The fixed half of a flooded motor, 2,000 a year, has to keep sea water at 50 m off its winding and still pass on 38 W. Counting forward from the base's mounting face, the base has a 46 mm well from 7.9 to 12.6 mm with a 47.2 mm groove in its wall and a 22 mm shoulder in its middle that rises to 16 mm, a 43.2 mm board lies at 9.3 to 10.5 mm, a 40 mm core runs from 16 to 44 mm on a 19 mm tube that ends at 46 mm, and the winding reaches 47.1 mm; three leads leave through a slot that is plugged below 4 mm. Round it turns a rotor with a 41.2 mm bore, which narrows to 38 mm from 50 mm on, and a 17 mm hub starts at 47 mm; at least 0.3 mm of water must stay open at the core.

Water at 5 bar finds any void, so the resin is a thermoset, epoxy (listed as bakelite, its nearest match), cast under vacuum straight onto the wound core. It fills the well, the slots' mouths and the lead slot down to its plug, and locks into the groove in the well's wall.

A skin thin enough for the gap won't cast evenly. The body is cast oversize in a drafted cup and turned to 40.4 mm, true to the bearing seats. That leaves 0.2 mm on the teeth and 0.4 mm of water. Through this skin, 38 W needs about 10 K, taking 0.3 W/m K and 2,700 mm² of tooth face.

The top lies at 48.5 mm, 1.4 mm over the winding and 1.5 mm short of the rotor's step. Inside, it slopes from 22 mm down to the tube's end, which clears the hub and leaves the tube's mouth open.

The model, in FreeCAD:

```python
"""Stator potting. Resin in the base's well, in the slots' mouths and over the winding, with a skin on the teeth; it shares the base's origin."""

import math
import FreeCAD as App
import Part
from FreeCAD import Vector

BASE_H = 12.6
RUNNING_GAP = 0.4
RIM_CHAMFER = 1
EDGE_BREAK = 0.2
CAN_Z = BASE_H + RUNNING_GAP
TUBE_END_Z = 46
CORE_BORE = 19
CORE_FLAT = 9  # from the axis; clocks the core and takes its torque
BOND_PLAY = 0.05  # on the diameter, for retaining compound; the tube is the core's pilot
TUBE_D = CORE_BORE - BOND_PLAY
TUBE_FLAT = CORE_FLAT - BOND_PLAY
SHOULDER_D = 22
WELL_D, WELL_Z = 46, 7.9  # the recess for the joint board; resin fills it to the brim
KEY_D, KEY_Z, KEY_H = 47.2, 9.6, 1.5  # a groove in the well's wall, which keys the resin
LEAD_D = 3  # 16 AWG in polyurethane, roughened where it is potted: the resin bonds to it, seals it and takes the pull
LEAD_PITCH = 4.2
LEAD_R = 19  # from the axis
LEAD_SPOTS = [(LEAD_R, k * LEAD_PITCH) for k in (-1, 0, 1)]
GROMMET_SEAT_H = 4
LEAD_SLOT_W = 5.6  # the leads pass it freely, and resin fills it round them, down to the grommet
POCKET_PLAY = 0.2  # across a magnet and along it: a glue line, full of the epoxy that the magnet is bedded in, and shut in by the lining
RING_SEAT_H = 2.8
MAGNET_Z = CAN_Z + RING_SEAT_H + POCKET_PLAY
RESIN_SKIN = 0.2  # on magnets and teeth, cast thicker and turned to size; 0.4 of the 0.8 magnetic gap stays open
TEETH = 12
CORE_D = 40
SHEET_T, SHEETS = 0.35, 79  # a sheet more or less sets the stack's length
VARNISH_T = 0.005  # the strip's own bonding varnish between two sheets, as baked
SHEET_PITCH = SHEET_T + VARNISH_T
CORE_L = SHEET_PITCH * SHEETS - VARNISH_T
CORE_Z = MAGNET_Z
TOOTH_W = 3.6
TOOTH_ROOT, TOOTH_SHOE = 11.7, 18.5  # along the tooth, from the axis
SLOT_MOUTH = 2.5  # 2.1 over the insulation: a turn's four strands pass it side by side
SLOT_RADIUS = 0.4
SLOT_OVERRUN = 0.5  # a slot runs so far past the rim
INSULATION_T = 0.2
STRANDS, STRAND_D, STRAND_OVER_ENAMEL = 4, 0.45, 0.49  # in hand; copper fills 44% of a slot
WIRE_D = STRAND_D * math.sqrt(STRANDS)  # they are drawn as one wire of the same copper
WIRE_PITCH = STRAND_OVER_ENAMEL * math.sqrt(STRANDS)
FIRST_ROW = 12.9  # along the tooth, from the axis
LAYER_ROWS = {1: (0, 1, 2, 3, 4, 5), 2: (5, 4, 3)}
PASSES = [(row, side * layer) for layer, rows in LAYER_ROWS.items() for row in rows for side in (1, -1)]
WINDING_D, WINDING_Z, WINDING_TOP_Z = 38.6, 12, 47.1
POTTING_D, POTTING_TOP_Z = CORE_D + 2 * RESIN_SKIN, 48.5
BOARD_D = 43.2
BOARD_T = 1.2
BOARD_Z = 9.3
LEAD_PAD_D, SOLDER_H = 3.1, 0.7
TAIL_Z = BOARD_Z - SOLDER_H
SPACER_D = 24.6  # inside the coils, from the core to the board, which stops on it
SPACER_Z = BOARD_Z + BOARD_T
SPACER_H = CORE_Z - INSULATION_T - SPACER_Z
AXIS = Vector(0, 0, 1)


def turned(*corners):
    """A turned piece; its half section runs through (diameter, z) corners."""
    points = [Vector(d / 2, 0, z) for d, z in corners]
    return Part.Face(Part.makePolygon(points + points[:1])).revolve(Vector(0, 0, 0), AXIS, 360)


def groove(d, floor_d, start, end):
    """The four corners of a square groove in a half section."""
    return (d, start), (floor_d, start), (floor_d, end), (d, end)


def lead_slot(width):
    """The oblong round the three leads."""
    r = width / 2
    x1, x2 = LEAD_R - r, LEAD_R + r
    y, z = LEAD_PITCH, GROMMET_SEAT_H
    return Part.Face(Part.Wire([
        Part.LineSegment(Vector(x2, -y, z), Vector(x2, y, z)).toShape(),
        Part.Arc(Vector(x2, y, z), Vector(LEAD_R, y + r, z), Vector(x1, y, z)).toShape(),
        Part.LineSegment(Vector(x1, y, z), Vector(x1, -y, z)).toShape(),
        Part.Arc(Vector(x1, -y, z), Vector(LEAD_R, -y - r, z), Vector(x2, -y, z)).toShape(),
    ]))


def slot_corners(coat=0.0):
    """Corners (x, y, radius) of the slot that lies along +x, between two teeth that are coated so thick."""
    half = math.radians(180 / TEETH)
    flank, root, shoe, mouth = TOOTH_W / 2 + coat, TOOTH_ROOT + coat, TOOTH_SHOE - coat, SLOT_MOUTH / 2 - coat

    def on_flank(along):
        return along * math.cos(half) + flank * math.sin(half), along * math.sin(half) - flank * math.cos(half)

    lip = (shoe - mouth * math.sin(half)) / math.cos(half)
    side = [(*on_flank(root), SLOT_RADIUS - coat), (*on_flank(shoe), SLOT_RADIUS - coat), (lip, mouth, EDGE_BREAK + coat), (CORE_D / 2 + SLOT_OVERRUN, mouth, 0)]
    return [(x, -y, r) for x, y, r in side] + side[::-1]


def slots(z, height, coat=0.0):
    """The twelve slots; a tooth lies along +x."""
    corners = slot_corners(coat)
    points = [Vector(x, y, z) for x, y, _ in corners]
    slot = Part.Face(Part.makePolygon(points + points[:1])).extrude(Vector(0, 0, height))
    for x, y, radius in corners:
        if radius:
            edges = [e for e in slot.Edges if math.hypot(e.CenterOfMass.x - x, e.CenterOfMass.y - y) < 1e-4]
            slot = slot.makeFillet(radius, edges)
    return [slot.rotated(Vector(0, 0, 0), AXIS, (k + 0.5) * 360 / TEETH) for k in range(TEETH)]


def wire_spot(row, layer):
    """Where a pass lies beside the tooth along +x."""
    across = TOOTH_W / 2 + INSULATION_T + (abs(layer) - 0.5) * WIRE_PITCH
    return FIRST_ROW + row * WIRE_PITCH, math.copysign(across, layer)


def tail_spots(tooth):
    """Where the start and the finish of that tooth's coil meet the board."""
    turn = App.Rotation(AXIS, tooth * 360 / TEETH)
    return [turn.multVec(Vector(*wire_spot(*p), 0)) for p in (PASSES[0], PASSES[-1])]


def insulated_core():
    """The stack with its coat, outside the shoulder, about the base's origin."""
    z, height = CORE_Z - INSULATION_T, CORE_L + 2 * INSULATION_T
    return turned(*groove(SHOULDER_D, CORE_D, z, z + height)).cut(slots(z, height, INSULATION_T))


def winding():
    """The impregnated winding."""
    rear, front = CORE_Z - INSULATION_T, CORE_Z + CORE_L + INSULATION_T
    return turned((SPACER_D, WINDING_Z), (WINDING_D, WINDING_Z), (WINDING_D, WINDING_TOP_Z), (SPACER_D, WINDING_TOP_Z), *groove(SPACER_D, SHOULDER_D, front, rear))


def buried_parts():
    """What the potting closes round, about the base's origin: the core, the impregnated winding with its tails, the spacer, the board, and the leads with their joints."""
    parts = [winding()]
    for tooth in range(TEETH):
        for spot in tail_spots(tooth):
            parts.append(Part.makeCylinder(WIRE_D / 2, CORE_Z - TAIL_Z, spot + Vector(0, 0, TAIL_Z)))
    # The resin stays out of their 0.1 of play on the shoulder
    for d, z, height in ((SPACER_D, SPACER_Z, SPACER_H), (BOARD_D, BOARD_Z, BOARD_T)):
        parts.append(turned(*groove(SHOULDER_D, d, z, z + height)))
    for x, y in LEAD_SPOTS:
        parts.append(Part.makeCylinder(LEAD_D / 2, BOARD_Z, Vector(x, y, 0)))
        parts.append(Part.makeCylinder(LEAD_PAD_D / 2, BOARD_T + 2 * SOLDER_H, Vector(x, y, BOARD_Z - SOLDER_H)))
    return insulated_core().multiFuse(parts)


def resin_body(*outside):
    """The potting before the buried parts are taken out; outside: the corners of its half section from the base's front face to its top."""
    core_end = CORE_Z + CORE_L
    resin = turned(
        (SHOULDER_D, WELL_Z), (WELL_D, WELL_Z), *groove(WELL_D, KEY_D, KEY_Z, KEY_Z + KEY_H), (WELL_D, BASE_H),
        *outside, (SHOULDER_D, POTTING_TOP_Z), (TUBE_D, TUBE_END_Z), (TUBE_D, core_end), (SHOULDER_D, core_end))
    height = TUBE_END_Z - core_end
    flat = Part.makeCylinder(TUBE_D / 2, height, Vector(0, 0, core_end)).common(
        Part.makeBox(TUBE_D, 2 * TUBE_D, height, Vector(TUBE_FLAT, -TUBE_D, core_end)))
    leads = lead_slot(LEAD_SLOT_W).extrude(Vector(0, 0, WELL_Z - GROMMET_SEAT_H))
    return resin.fuse(flat).fuse(leads).removeSplitter()


potting = resin_body(
    (POTTING_D, BASE_H), (POTTING_D, POTTING_TOP_Z - RIM_CHAMFER), (POTTING_D - 2 * RIM_CHAMFER, POTTING_TOP_Z))
potting = potting.cut(buried_parts())

result = potting.removeSplitter()
Part.show(result)
```
